- Closes one side of a control cabinet and surrounds its service opening. Two per cabinet, 600 a year.
- Datum: the cabinet's lower front corner, x back, z up.
- It is welded to the ends of a bent hood, 446.2 mm wide, in a cabinet 450 mm wide. The hood's outside runs through (0, 0), (0, 900), (570, 900), (1020, 718) and (1020, 0). Its outside radii are 14.9 mm at the front and rear shoulders and 3.9 mm at the ridge and at both bottom corners, where it turns in along the deck.
- A ledge is spot-welded behind the opening and needs a 14 mm lap all round. It reaches 25 mm into the opening; on one side of the cabinet it also has an apron for isolator and fan, from x = 508 to 760 and down to z = 622. A removable panel lies on the ledge, inside the opening.
- Electrics to be reached: x = 391 to 976, up to z = 660, with screws at deck level.
- Carton dust outside; knocks during transport.

The hood fixes the outline and leaves 1.9 mm on each side, so the frame is 1.9 mm sheet. It covers the hood's cut ends and follows their radii at all five corners, which gives a flush seam to weld and dress. The two bottom corners have a 3.9 mm radius for this; square ones would stand 1.6 mm beyond the hood's bends.

The free choice is the opening. It should show nearly all the electrics, yet leave a rim that holds its shape. A margin of 69 mm at the front, top, slope and back takes the ledge's 14 mm lap and leaves 55 mm of plain rim. The opening then runs from x = 69 to 951. Within the ledge, x = 94 to 926 stays clear, which takes in 535 of the electrics' 585 mm. On the apron's side their top 38 mm is hidden too, from x = 508 to 760, and has to be reached from under the apron. The sill is only 35 mm high, 60 mm with the ledge, which keeps the screws on the deck within reach.

The opening's edges run parallel to the outline, so one panel shape with an even gap fits. Its corners have a 3 mm radius.

DC01 suits spot and seam welding. The frame is flat, so laser cutting finishes it; powder coat follows once the shell is welded.

The part in build123d (millimetres):

```python
"""Side frame, drawn flat: the cabinet's z runs along y here, and the sheet's thickness along z."""

import math
from build123d import *

MOUNT_Z = 1030
DECK_TOP = 130
CAB_L = 1020
CAB_H = MOUNT_Z - DECK_TOP
CAB_FLAT = 570
SLOPE = 22
SHEET = 1.9
BEND_R = 2
CORNER_R = 13
FALL = math.tan(math.radians(SLOPE))
MARGIN = 69
SILL = 35
CUT = Mode.SUBTRACT


def rounded(points):
    """The face inside an outline of (x, y) and (x, y, radius)."""
    edges, ends = [], []
    for k, p in enumerate(points):
        here = Vector(p[:2])
        a, b = ((Vector(q[:2]) - here).normalized() for q in (points[k - 1], points[(k + 1) % len(points)]))
        half, radius = math.radians(a.get_angle(b)) / 2, p[2] if len(p) > 2 else 0
        ends.append([here + way * (radius / math.tan(half)) for way in (a, b)])
        if radius:
            edges.append(Edge.make_three_point_arc(ends[-1][0], here + (a + b).normalized() * (radius / math.sin(half) - radius), ends[-1][1]))
    edges += [Edge.make_line(p[1], q[0]) for p, q in zip(ends, ends[1:] + ends[:1]) if (p[1] - q[0]).length > 1e-6]
    face = Face(Wire(edges))
    return face if face.normal_at().Z > 0 else -face


def side_outline(inset=0, sill=0, radii=(0, 0, 0)):
    """The cabinet's side in (x, z), drawn in by inset; radii at the rear shoulder, the ridge and the front shoulder."""
    top, ridge = CAB_H - inset, CAB_FLAT - inset * math.tan(math.radians(SLOPE / 2))
    corners = [(CAB_L - inset, top - (CAB_L - inset - ridge) * FALL), (ridge, top), (inset, top)]
    return [(CAB_L - inset, sill), *[(*p, r) if r else p for p, r in zip(corners, radii)], (inset, sill)]


def side_face(inset):
    """The side opening, drawn in by inset."""
    return rounded([(*p, 3) for p in side_outline(MARGIN + inset, SILL + inset)])


with BuildPart() as frame:
    with BuildSketch():
        rear, *top, front = side_outline(radii=(CORNER_R + SHEET, BEND_R + SHEET, CORNER_R + SHEET))
        add(rounded([(*rear, BEND_R + SHEET), *top, (*front, BEND_R + SHEET)]))  # the bottom corners follow the hood's bends too
        add(side_face(0), mode=CUT)
    extrude(amount=SHEET)

result = frame.part
```
